- Joins two AAA cells in series at the front end of a toy's battery bay.
- Datum: middle of the bay's end wall, at the slot's lower end; heights go up from there.
- The cells lie side by side, axes 11 mm apart and 5.5 mm up. One shows its plus pip, the other its flat minus end.
- The minus end gets a coil spring, 3.2 mm inside, soldered to this part; it presses with up to 4 N.
- The slot is 20.3 mm wide, 1 mm deep and 11 mm high, open at the bottom, in ABS. The part goes in from below and must stay when the cells are out.
- Guides stand 1.8 mm off the wall with a 7 mm gap at each cell. A reversed cell's flat end rests on them and must find no contact.
- 0.35 A running, 1.5 A stalled; damp hands, sometimes a leaking cell.
- 100,000 a year.

A flat plate with two bumps is all this needs, so it is stamped from 0.4 mm DC01 steel and nickel plated, which keeps the contact clean and takes solder.

It measures 20.2 x 11 mm and fills the slot. A barb on each edge stands out 0.15 mm and bites into the ABS, so the plate stays put without a fastener.

Both domes are 1 mm high and lie on the cells' axes. One meets the plus pip. The spring's push keeps the plate on the wall; there the dome reaches 1.4 mm, 0.4 short of the guides' faces, so a reversed cell's flat end doesn't touch it. The other is 3.2 mm across at its base and centres the spring for soldering. Using the same dome twice keeps the plate symmetrical. There is also a 1.5 mm hole in the middle.

CAD program (build123d, mm):

```python
"""Bridge contact, drawn lying down: its height runs along +Y from the lower edge, its back is at z = 0, and the domes point to +Z, away from the wall.

CELL_Z, BAY_Z and CONTACT_FOOT are heights over the ground on which the toy stands; the plate's lower edge lies at CONTACT_FOOT.
"""

from build123d import *

CELL_Y = 5.5
CELL_Z = 12.2
BAY_Z = 17.7
CONTACT_T, CONTACT_W, CONTACT_FOOT = 0.4, 9.2, 6.7
BARB, BARB_AT = 0.15, (8, 9.5)  # a barb on each edge bites into the slot, between these heights
DOME_D, DOME_H = 1.2, 1  # an embossed dome meets the cell's pip, or seats the spring; its top and height
TAG_W, TAG_L, TAG_HOLE = 3, 5.5, 1.5
ON = (Align.CENTER, Align.CENTER, Align.MIN)
CONTACT_H, DOME_AT = BAY_Z - CONTACT_FOOT, CELL_Z - CONTACT_FOOT
domes = [-CELL_Y, CELL_Y]
width = 2 * CELL_Y + CONTACT_W
tag = False

with BuildPart() as plate:
    with BuildSketch():
        RectangleRounded(width, CONTACT_H, 0.4, align=(Align.CENTER, Align.MIN))
        for hand in (1, -1):
            Polygon(*[(hand * x, y) for x, y in ((width / 2, BARB_AT[0]), (width / 2 + BARB, BARB_AT[0]), (width / 2, BARB_AT[1]))][::hand], align=None)
        with Locations((0, CONTACT_H)):
            if tag:
                Rectangle(TAG_W, TAG_L, align=(Align.CENTER, Align.MIN))
        with Locations((0, CONTACT_H + TAG_L - TAG_HOLE - 0.2) if tag else (0, CONTACT_H / 2)):
            Circle(TAG_HOLE / 2, mode=Mode.SUBTRACT)
    extrude(amount=CONTACT_T)
    for z, mode in ((CONTACT_T, Mode.ADD), (0, Mode.SUBTRACT)):
        with Locations(*((x, DOME_AT, z) for x in domes)):
            Cone(DOME_D / 2 + DOME_H, DOME_D / 2, DOME_H, align=ON, mode=mode)

result = plate.part
```
